- Job: the slow gear of a wiper motor; it also carries the contact that tells where the arms are.
- Datum: output axis, level with the worm's axis; z toward the crank.
- Worm: steel, one start, right-handed, module 1.25, 20° pressure angle, pitch diameter 16 mm. Its axis is 39.5 mm away. Its thread is only 1.52 mm thick at the pitch line.
- Ratio: 50 to 1.
- Shaft: steel, 12 mm, knurled, from z = -7.5 upward. The housing's tower begins at z = 6.
- Contact plate: brass, 0.5 mm thick, a ring 42 mm across with a 30° sector out to 54 mm. Spring fingers rub on it at z = -6.
- Torque: 30 N m when stalled, about 5 N m when wiping.
- Greased, up to 90 °C.
- 100,000 wheels a year.

A plastic wheel runs quietly on a steel worm and can be moulded straight round shaft and contact plate, which saves two joints. PA6-GF30 has the strength when hot. The teeth are hobbed afterwards on the wheel's own shaft, so they run true to it.

The worm's thin thread leaves room for strong teeth: 2.27 mm thick at the pitch line, with about 0.3 mm of backlash. Half of that comes from the axes, which stand 0.2 mm further apart than the pitch radii add up to, so that the plastic can grow when hot or damp. At 30 N m the rim carries 30/0.0313 = 960 N. Shared by two teeth 12 mm wide, that is an estimated 47 MPa at their roots, against about 70 that the hot material bears.

In the finished wheel, web and rim are both 2.5 mm, the rim measured under the teeth, and ten ribs tie it to a 19 mm hub. The moulding's walls are not even, though. Until the teeth are hobbed, the rim is solid out to their tips, 5.3 mm thick, and where the brass lies the web has only 2 mm of plastic. The thick rim shrinks more, which the hobbing trues at the teeth, but it may hide voids at their roots: the first mouldings must be sawn through there.

The hub closes over the shaft's end with 1.5 mm of plastic. The brass lies flush in the lower face, so the fingers cross its edges without a step.

The part in CadQuery (millimetres):

```python
"""Worm wheel."""

from math import acos, atan, cos, degrees, pi, radians, sin, tan
import cadquery as cq

JOURNAL, PLAY = 12, 0.04
SHAFT_D = JOURNAL - PLAY
MODULE = 1.25
TEETH = 50
PRESSURE = 20
FACE_W = 12
WORM_PITCH_D = 16
TOOTH_GAIN = 0.3
HELIX = degrees(atan(MODULE / WORM_PITCH_D))
WHEEL_R = MODULE * TEETH / 2 / cos(radians(HELIX))
ROOT_R = WHEEL_R - 1.25 * MODULE
CORE_R = ROOT_R - 0.5  # wheel_blank() ends here, inside the toothed ring
LEAD = 2 * pi * WHEEL_R / TEETH
HUB_D, HUB_Z, WEB_T = 19, (-9, 5.6), 2.5
SHAFT_Z = (-7.5, 53)
TRACK_T, TRACK_R, TRACK_SECTOR, PARK_ANGLE = 0.5, (7.8, 21, 27), 30, 210


def polar(r, angle):
    return r * cos(radians(angle)), r * sin(radians(angle))


def slope(angle):
    return tan(radians(angle))


def make_park_track():
    """A closed ring for the earth finger, and a sector that the park finger meets once a turn."""
    side = TRACK_SECTOR / 2
    return (
        cq.Workplane("XY")
        .moveTo(*polar(TRACK_R[1], -side))
        .lineTo(*polar(TRACK_R[2], -side))
        .threePointArc((TRACK_R[2], 0), polar(TRACK_R[2], side))
        .lineTo(*polar(TRACK_R[1], side))
        .threePointArc((-TRACK_R[1], 0), polar(TRACK_R[1], -side))
        .close()
        .extrude(TRACK_T)
        .edges("|Z")
        .fillet(0.8)
        .faces(">Z")
        .workplane()
        .hole(2 * TRACK_R[0])
    )


def wheel_blank():
    """The wheel inside its toothed ring, with room for shaft and track: web below, ribs above. The moulded blank is solid out to the tooth tips."""
    half, floor = FACE_W / 2, -FACE_W / 2 + WEB_T
    rim = ROOT_R - WEB_T
    outline = [
        (0, HUB_Z[0]),
        (HUB_D / 2 - 0.1, HUB_Z[0]),
        (HUB_D / 2, -half),
        (CORE_R, -half),
        (CORE_R, half),
        (rim + 0.2, half),
        (rim, floor),
        (HUB_D / 2, floor),
        (HUB_D / 2 - 0.2, HUB_Z[1]),
        # shaft seat
        (SHAFT_D / 2, HUB_Z[1]),
        (SHAFT_D / 2, SHAFT_Z[0] + 0.5),
        (SHAFT_D / 2 - 0.5, SHAFT_Z[0]),
        (0, SHAFT_Z[0]),
    ]
    section = cq.Sketch().polygon(outline + outline[:1])
    for r, z, radius in [(HUB_D / 2 - 0.1, HUB_Z[0], 0.5), (rim, floor, 0.8), (HUB_D / 2, floor, 0.8)]:
        section = section.reset().vertices(cq.selectors.NearestToPointSelector((r, z, 0))).fillet(radius)
    body = cq.Workplane("XZ").placeSketch(section.reset()).revolve(360, (0, 0, 0), (0, 1, 0))

    x0, x1 = HUB_D / 2 - 1, rim + 1
    ribs = (
        cq.Workplane("XY", origin=(0, 0, floor - 0.5))
        .polarArray((x0 + x1) / 2, 0, 360, 10)
        .rect(x1 - x0, 1.8)
        .extrude(half - 1 - (floor - 0.5), taper=1)
    )
    track = make_park_track().rotate((0, 0, 0), (0, 0, 1), PARK_ANGLE).translate((0, 0, -half))
    return body.union(ribs).cut(track)


base, twist = WHEEL_R * cos(radians(PRESSURE)), degrees(FACE_W * slope(HELIX) / WHEEL_R)
involute = lambda r: degrees(tan(acos(base / r)) - acos(base / r))
half = lambda r: degrees((LEAD / 2 + TOOTH_GAIN) / 2 / WHEEL_R) + involute(WHEEL_R) - involute(max(r, base))
radii, pitch = (ROOT_R, WHEEL_R, WHEEL_R + MODULE - 0.01), 360 / TEETH

profile = cq.Workplane("XY", origin=(0, 0, -FACE_W / 2)).moveTo(*polar(radii[0], -twist / 2 - half(radii[0])))
for angle in (k * pitch - twist / 2 for k in range(TEETH)):
    up, down = ([polar(r, angle + side * half(r)) for r in radii[::-side]] for side in (-1, 1))
    profile = (
        profile.threePointArc(up[1], up[2])
        .lineTo(*down[0])
        .threePointArc(down[1], down[2])
        .lineTo(*polar(radii[0], angle + pitch - half(radii[0])))
    )
teeth = profile.close().twistExtrude(FACE_W, twist)
core = cq.Workplane("XY").circle(CORE_R).extrude(FACE_W, both=True)

result = teeth.cut(core).union(wheel_blank())
```
